- Sets the slip torque of a small brake clutch on a motor's hub, and must then stay where it was set.
- It runs on an M20 × 0.75 thread and presses a bronze washer, 32.5 mm across and 0.6 thick, which turns with the hub. Two flats on the hub, 18.4 mm apart, drive the washer and cut through the thread.
- One, two or four disc springs lie under the clutch. Each gives 49 N when pressed by 0.15 mm, and up to 81 N. The greatest load is 324 N.
- The clutch rubs at a mean radius of 13 mm, and wants even pressure there.
- An encoder ring is fitted after setting. Within 22 mm diameter it comes down to 2.5 mm above the washer at its lowest setting.
- A brake pin's head stands 20 mm from the axis.
- Setting is done from above on a torque stand. In the way are only the hub's end, 19 mm across and 4.4 mm above the washer, and the wire tube that comes through it, up to 12 mm across and 22 mm above the washer.
- Dry, up to 6,060 rpm; 15,000 a year for all three clutch sizes.

One nut serves all three clutches, because only the number of springs changes.

It is a flat ring turned and threaded from free-cutting steel bar, then drilled, tumbled and blackened. At 2.5 mm high it just fits under the encoder ring and has 2.5 / 0.75 = 3.3 turns of thread for at most 324 N. The hub's flats take about a quarter of that, and the 2.5 turns' worth that is left is still ample. The 31 mm outside puts steel over nearly all of the washer, on both sides of the 13 mm radius, and stays 4.5 mm from the brake pin's head.

A hexagon would need height or width for a spanner. Four 2.2 mm holes on a 25.5 mm circle take a face pin spanner from above instead, and leave 1.65 mm of metal on either side. The spanner is tubular, to pass over the hub's end and the wire tube. The spring's 0.15 mm is 72° of turn, which is easy to set by hand while the torque is read. A drop of wicking thread locker then holds the setting. It is put on sparingly and midway between the hub's flats, because along a flat it would run down into the clutch and glue it. Every turn of the thread opens onto the flats, so some may still get there: once it has set, the clutch is slipped again on the torque stand, and must give the same torque.

The model, in CadQuery:

```python
"""Clutch nut."""

import cadquery as cq

LEAD = 0.3  # chamfer of the outside edge that faces the washer
STAR_SEAT = 20
NUT_D = 31
NUT = 2.5
NUT_HOLE = 2.2
NUT_CIRCLE = 25.5


def make_clutch_nut():
    """It sets the slip torque, and then gets a drop of wicking thread locker."""
    return (
        cq.Workplane("XY")
        .circle(NUT_D / 2)
        .circle(STAR_SEAT / 2)
        .extrude(NUT)
        .faces("<Z")
        .edges(cq.selectors.RadiusNthSelector(-1))
        .chamfer(LEAD)
        .pushPoints(
            [
                (x * NUT_CIRCLE / 2 * 0.5**0.5, y * NUT_CIRCLE / 2 * 0.5**0.5)
                for x in (-1, 1)
                for y in (-1, 1)
            ]
        )
        .circle(NUT_HOLE / 2)
        .cutThruAll()
    ) if False else (
        cq.Workplane("XY")
        .circle(NUT_D / 2)
        .circle(STAR_SEAT / 2)
        .extrude(NUT)
        .faces("<Z")
        .edges(cq.selectors.RadiusNthSelector(-1))
        .chamfer(LEAD)
        .cut(
            cq.Workplane("XY")
            .polarArray(NUT_CIRCLE / 2, 45, 360, 4)
            .circle(NUT_HOLE / 2)
            .extrude(NUT)
        )
    )


result = make_clutch_nut()
```
